- Carries two battery packs of 13 kg each under the frame of a spraying drone.
- The packs stand side by side. Each is 160 mm wide and 240 mm long just above its tapered foot, with its middle 84.2 mm to either side of the centre line.
- Their feet rest 60 mm below the underside of the deck, whose opening they pass through.
- The deck takes M5 screws at 186 mm to each side of the centre line, in rows at −100, 0 and 100 mm along the aircraft. On that scale the packs reach from −125 to 115 mm.
- Worst load: a 3 g landing, 765 N over the floor.
- Rain and wash water must not stand in it.
- Yearly need: 120.

This is a shallow trough hung from its rims, so one bent sheet does it: 3.04 mm 5052-H32, laser cut, with four bends, then anodised. The inside bend radius is 3.5 mm, barely more than the thickness. 5052 takes that, where hard 6061 tends to crack.

The trough is 250 mm long. Its side walls stand 2.3 mm outside the packs, and its rims turn outward under the deck to take six screws. Water runs off at the open ends and, once the packs are out, through four 50 mm holes in the floor.

The holes also set the weakest section. I treat the floor as a simple beam of 336 mm span. At the holes the moment is 24 N·m and 150 mm of width is left, so the stress is 24,000 / (150 × 3.04² / 6) = 104 MPa. The alloy yields at about 190 MPa.

The model, in build123d:

```python
"""Battery tray. Drawn with x across the aircraft and z up from the ground; the deck's underside is at z = 620.24."""

import math
from build123d import *

Z = Vector(0, 0, 1)
SIDES = (1, -1)


def corners(x, y, centre=(0, 0)):
    return [(centre[0] + i * x, centre[1] + j * y) for i in SIDES for j in SIDES]


CLEAR = {3: 3.4, 4: 4.5, 5: 5.5, 6: 6.6, 8: 9}
SHEET = 3.04
ARM_Z = 680
FRAME_H = 110
LOW_DECK_T = 4.76  # the tank and the batteries hang from it
DECK_LOW = ARM_Z - FRAME_H / 2 - LOW_DECK_T
BATTERY_W = 160
BATTERY_PLAY = 0.4
RAIL_T = 7.94
BATTERY_Y = (RAIL_T + BATTERY_PLAY + BATTERY_W) / 2
TRAY_Z = 560
TRAY_T = SHEET
TRAY_R = 3.5
TRAY_L = 250
TRAY_Y = 168
TRAY_RIM = 196
TRAY_SCREWS = [(x, y) for x in (-100, 0, 100) for y in (186, -186)]


def outline(points):
    """A face through (x, y) or (x, y, corner radius)."""
    spots, runs = [Vector(p[0], p[1]) for p in points], []
    for k, p in enumerate(points):
        at = spots[k]
        if len(p) > 2 and p[2]:
            a, b = (spots[k - 1] - at).normalized(), (spots[(k + 1) % len(spots)] - at).normalized()
            half = math.radians(a.get_angle(b)) / 2
            reach = p[2] / math.tan(half)
            runs.append([at + a * reach, at + (a + b).normalized() * (p[2] / math.sin(half) - p[2]), at + b * reach])
        else:
            runs.append([at])
    edges = []
    for run, after in zip(runs, runs[1:] + runs[:1]):
        if len(run) == 3:
            edges.append(Edge.make_three_point_arc(*run))
        if (after[0] - run[-1]).length > 1e-6:
            edges.append(Edge.make_line(run[-1], after[0]))
    face = Face(Wire(edges))
    return face if face.normal_at().Z > 0 else -face


def slab(face, start, end, plane=Plane.XY, mode=Mode.ADD):
    """Extrudes a face that is drawn on XY between two heights over the plane."""
    extrude(plane.offset(start) * face, end - start, dir=plane.z_dir, mode=mode)


def rods(d, length, spots, along=Z, mode=Mode.ADD):
    with Locations(*[Plane(spot, z_dir=along) for spot in spots]):
        Cylinder(d / 2, length, align=(Align.CENTER, Align.CENTER, Align.MIN), mode=mode)


def holes(d, depth, spots, along=-Z):
    rods(d, depth, spots, along, Mode.SUBTRACT)


def level(spots, z):
    return [(x, y, z) for x, y in spots]


def strip(path, thickness, radius):
    """The section of a bent sheet along its middle line, with the inside bend radius."""
    spots, sides = [Vector(*p) for p in path], ([], [])
    for k, at in enumerate(spots):
        before = (at - spots[k - 1]).normalized() if k else (spots[1] - at).normalized()
        after = (spots[k + 1] - at).normalized() if k + 1 < len(spots) else before
        left, turn = Z.cross(before + after) / (1 + before.dot(after)), before.cross(after).Z
        for side, hand in zip(sides, SIDES):
            edge = at + left * (hand * thickness / 2)
            side.append((edge.X, edge.Y, 0 if abs(turn) < 1e-6 else radius + thickness * (turn * hand < 0)))
    return outline(sides[0] + sides[1][::-1])


SIDE_ON = Plane.XZ  # sections across the aircraft: x, z, extruded toward -y
TRAY_PATH = [(i * y, z) for i in (-1, 1) for y, z in [(TRAY_RIM, DECK_LOW - TRAY_T / 2), (TRAY_Y, DECK_LOW - TRAY_T / 2), (TRAY_Y, TRAY_Z - TRAY_T / 2)][::-i]]

with BuildPart() as tray:
    slab(strip(TRAY_PATH, TRAY_T, TRAY_R), -TRAY_L / 2, TRAY_L / 2, SIDE_ON)
    holes(CLEAR[5], TRAY_T, [(y, x, DECK_LOW) for x, y in TRAY_SCREWS])
    holes(50, TRAY_T, level(corners(BATTERY_Y, 58), TRAY_Z))

result = tray.part
```
